- Swivel axis of the front castor of a floor robot.
- Datum: the ceiling of the castor's well, z = 0, up positive.
- Chassis socket: bore about 5.3, from z 0 to 10, open at both ends.
- Castor cup below: bore of 4.9 from z −0.05 down to −7, where it opens into the roller's slot. The slot is free down to −10 there. The cup must turn with the stem and not drop off when the robot is lifted.
- Above the socket there is a round space, 10 across and 8 high.
- Worst load: the full robot set down on this castor, 38 N upward, 8.5 mm beside the axis.
- Wet floors and grit. Free swivelling, no lubrication.
- 60,000 a year, put in from above.

The load bends the stem by 38 × 8.5 = 323 N mm. On a 4.98 mm shank that is 323 / 12.1 = 27 MPa, so soft heading steel is ample. Zinc protects it from mop water.

The shank is 0.08 mm larger than the cup's bore and presses into it, while it turns freely in the chassis socket. A 0.6 mm lead-in starts it straight. The tip passes 0.7 mm beyond the bore, so the lead-in costs no grip.

The head is 8 mm across and 1.8 mm high. It cannot pass the socket, so the castor hangs on it when the robot is lifted. Its underside stands 0.2 mm above the socket, which keeps the swivel free.

The head takes about 4.8 mm of 4.9 mm wire. That is roughly one diameter, so one blow forms it, with no chips.

CAD program (OpenSCAD, mm):

```openscad
// Castor stem. Heights are above the floor: the ceiling of the castor's well, the brief's z = 0, is at WELL_TOP.

$fn = 96;

WELL_TOP = 34;

d = 4.98;               // shank
tip = 26.3;
neck = WELL_TOP + 10.2; // underside of the head
head = 8;               // head across
high = 1.8;             // head high
round_r = 0.4;          // rounding of the head's top edge

module stem() {
    rotate_extrude()
        polygon(concat(
            [
                [0, tip],
                [d / 2 - 0.4, tip],
                [d / 2, tip + 0.6],
                [d / 2, neck],
                [head / 2, neck]
            ],
            [for (a = [0 : 5 : 90])
                [head / 2 - round_r + round_r * cos(a),
                 neck + high - round_r + round_r * sin(a)]],
            [[0, neck + high]]
        ));
}

stem();
```
